In a photoresist pump, nitrogen at -0.07 to 0.2 MPa moves a PTFE diaphragm 2.5 mm each way, and this part closes the gas side. Measured from the centre of its joint face, it takes the diaphragm's rim (59 mm bore, 67.8 mm outside) with a 62 x 1.5 mm O-ring under eight M3 screws of 330 N on a 75 mm circle; it supports the drawn-back web between 57 and 20 mm diameter, and holds an 11 mm guide bush from 2.5 to 11.5 mm behind the face, where a stem with a magnet reaches back to 20.5 mm. A magnetic sensor on two M2 screws, 15 mm apart and 9.7 mm below the axis, sits 9 mm behind the face with its near side 7.2 mm below the axis, two M4 screws 48 mm apart enter from a foot 39 mm below the axis, an M5 gas elbow enters from above, and a hose crosses the axis 25 mm behind the face; we need 1,000 a year.

The part must seal gas, guide the stem and let a magnet be read through its wall. Aluminium 6061 is non-magnetic and touches no resist in normal use, so it is milled from plate and anodised. Nose, dish and bush seat are turned in one set-up, which keeps rim and stem on one axis.

- The 58.8 mm nose centres the rim with 0.1 mm all round. The O-ring groove is 1.15 mm deep, which squeezes the cord by 0.35 / 1.5 = 23%.
- The dish is 2.5 mm deep, half the stroke, and carries the web when it is drawn back.
- Behind it, a 20 mm recess goes 1.5 mm deeper than the bush's front. Gas still reaches the hub when that rests on the bush.
- The gas hole lies 8 mm off centre, so it opens into this recess and misses the bush seat.
- A closed 14 mm boss covers the stem, which therefore needs no sliding seal. Its bore ends at 21 mm, 0.5 mm beyond the stem.
- The 9 mm plate leaves 2 mm on each side of the M5 thread.

The model, in OpenSCAD:

```openscad
// Air body. The origin is the centre of the joint face; y points down, and z back toward the boss.

$fn = 144;

PITCH = [[2, 0.4], [2.5, 0.45], [3, 0.5], [4, 0.7], [5, 0.8]];
CLEAR = [[2, 2.4], [2.5, 2.9], [3, 3.4], [4, 4.5]];
EDGE = 0.3;
RING_CORD = 1.5;
RING_GROOVE_W = 2;
PUMP_W = 78;
PUMP_CHAMFER = 5;
FOOT_SCREW_PITCH = 48;
STROKE = 5;
DIAPHRAGM_T = 0.35;
DIAPHRAGM_RIM_T = 2.5;
DIAPHRAGM_ROOT_R = 1;
SPIGOT_PLAY = 0.2;
DISH_RIM_D = 57;
DISH_FLOOR_D = 20;
HUB_ROOM_Z = 4;
DIAPHRAGM_Z = -DIAPHRAGM_RIM_T;
DRY_Z = DIAPHRAGM_Z + DIAPHRAGM_T;
RIM_RING_BORE = 62;
RIM_GROOVE_DEPTH = 1.15;
RIM_GROOVE_R = (RIM_RING_BORE + RING_CORD) / 2;
PUMP_SCREW_R = 37.5;
PUMP_SCREW_COUNT = 8;
AIR_BODY_T = 9;
BOSS_D = 14;
BOSS_TOP = 22.5;
FOOT_THREAD_L = 9;
HALL_THREAD_L = 5;
STEM_L = 18;
STEM_ROOM_D = 9;
BUSH_D = 11;
BUSH_L = 9;
BEAD_H = 0.1;
BEAD_L = 1.5;
BEAD_RAMP = 0.5;
GAS_DISH_Z = DRY_Z + STROKE / 2;
BUSH_Z = STROKE / 2;
STEM_ROOM_Z = BUSH_Z + STEM_L + 0.5;
GAS_PORT_X = 8;
GAS_HOLE_D = 3;
HALL_Y = 9.7;
HALL_SCREW_PITCH = 15;
AIR_THREAD_L = 5;
ARC_STEPS = 8;
eps = 0.01;

// The points of an arc about a centre, without its start.
function arc(start, end, centre) =
    let (
        first = start - centre,
        last = end - centre,
        a0 = atan2(first[1], first[0]),
        a1 = atan2(last[1], last[0])
    )
    [for (i = [1:ARC_STEPS])
        let (a = a0 + (a1 - a0) * i / ARC_STEPS)
        centre + norm(first) * [cos(a), sin(a)]];

// Two arcs that lead from one level to another; the first takes this share of the way.
function ogee(start, end, share = 0.5) =
    let (
        way = end - start,
        radii = (way * way) / (2 * way[1]),
        middle = start + share * way
    )
    concat(
        arc(start, middle, [start[0], start[1] + share * radii]),
        arc(middle, end, [end[0], end[1] - (1 - share) * radii])
    );

// Holes that run down -z and end in the drill's point.
module drill(d, depth) {
    point = d / 2 / tan(59);
    rotate_extrude()
        polygon([[0, eps], [d / 2, eps], [d / 2, -depth], [0, -depth - point]]);
}

// Flat-bottomed holes that run down -z.
module bore(d, depth) {
    translate([0, 0, -depth])
        cylinder(d = d, h = depth + eps);
}

// Blind tapped holes, the core drilled three pitches deeper.
module tap(d, depth) {
    pitch = lookup(d, PITCH);
    drill(d - pitch, depth + 3 * pitch);
    bore(d, depth);
}

module pump_screw_pattern() {
    for (i = [0:PUMP_SCREW_COUNT - 1])
        rotate((i + 0.5) * 360 / PUMP_SCREW_COUNT)
            translate([PUMP_SCREW_R, 0])
                children();
}

module pump_outline(hole_d) {
    difference() {
        hull() {
            square([PUMP_W, PUMP_W - 2 * PUMP_CHAMFER], center = true);
            square([PUMP_W - 2 * PUMP_CHAMFER, PUMP_W], center = true);
        }
        pump_screw_pattern()
            circle(d = hole_d);
    }
}

// At the inner end of the bush, where it springs into an undercut of its seat.
function bead(d, end) = [
    [d / 2, end - BEAD_L - BEAD_RAMP],
    [d / 2 + BEAD_H, end - BEAD_L],
    [d / 2 + BEAD_H, end]
];

// The nose that centres the diaphragm's rim, down to the edge of the dish.
function nose_outline() =
    let (
        edge = DISH_RIM_D / 2,
        blend = DIAPHRAGM_ROOT_R - SPIGOT_PLAY / 2,
        start = [edge + blend, DRY_Z + blend]
    )
    concat([start], arc(start, [edge, DRY_Z], [edge, DRY_Z + blend]));

// The gas side of the chamber and the room for the hub, in to the seat of the bush.
function gas_dish_outline() = concat(
    ogee([DISH_RIM_D / 2, DRY_Z], [DISH_FLOOR_D / 2, GAS_DISH_Z], 0.75),
    [
        [DISH_FLOOR_D / 2, HUB_ROOM_Z],
        [BUSH_D / 2 + EDGE, HUB_ROOM_Z],
        [BUSH_D / 2, HUB_ROOM_Z + EDGE]
    ]
);

// The round middle of the body: nose, dish, seat of the bush, stem room and boss.
module core() {
    rotate_extrude()
        polygon(concat(
            nose_outline(),
            gas_dish_outline(),
            bead(BUSH_D, BUSH_Z + BUSH_L),
            [
                [STEM_ROOM_D / 2, BUSH_Z + BUSH_L],
                [STEM_ROOM_D / 2, STEM_ROOM_Z],
                [0, STEM_ROOM_Z],
                [0, BOSS_TOP],
                [BOSS_D / 2, BOSS_TOP],
                [BOSS_D / 2, AIR_BODY_T],
                [nose_outline()[0][0], AIR_BODY_T]
            ]
        ));
}

module foot_threads() {
    for (side = [-1, 1])
        translate([side * FOOT_SCREW_PITCH / 2, PUMP_W / 2, AIR_BODY_T / 2])
            rotate([-90, 0, 0])
                children();
}

module hall_threads() {
    for (side = [-1, 1])
        translate([side * HALL_SCREW_PITCH / 2, HALL_Y, AIR_BODY_T])
            children();
}

module gas_port() {
    translate([GAS_PORT_X, -PUMP_W / 2, AIR_BODY_T / 2])
        rotate([90, 0, 0])
            children();
}

difference() {
    union() {
        linear_extrude(AIR_BODY_T)
            difference() {
                pump_outline(lookup(3, CLEAR));
                circle(d = DISH_RIM_D);
            }
        core();
    }
    translate([0, 0, -eps])
        linear_extrude(RIM_GROOVE_DEPTH + eps)
            difference() {
                circle(RIM_GROOVE_R + RING_GROOVE_W / 2);
                circle(RIM_GROOVE_R - RING_GROOVE_W / 2);
            }
    gas_port() {
        tap(5, AIR_THREAD_L);
        drill(GAS_HOLE_D, PUMP_W / 2);
    }
    foot_threads()
        tap(4, FOOT_THREAD_L);
    hall_threads()
        tap(2, HALL_THREAD_L);
}
```
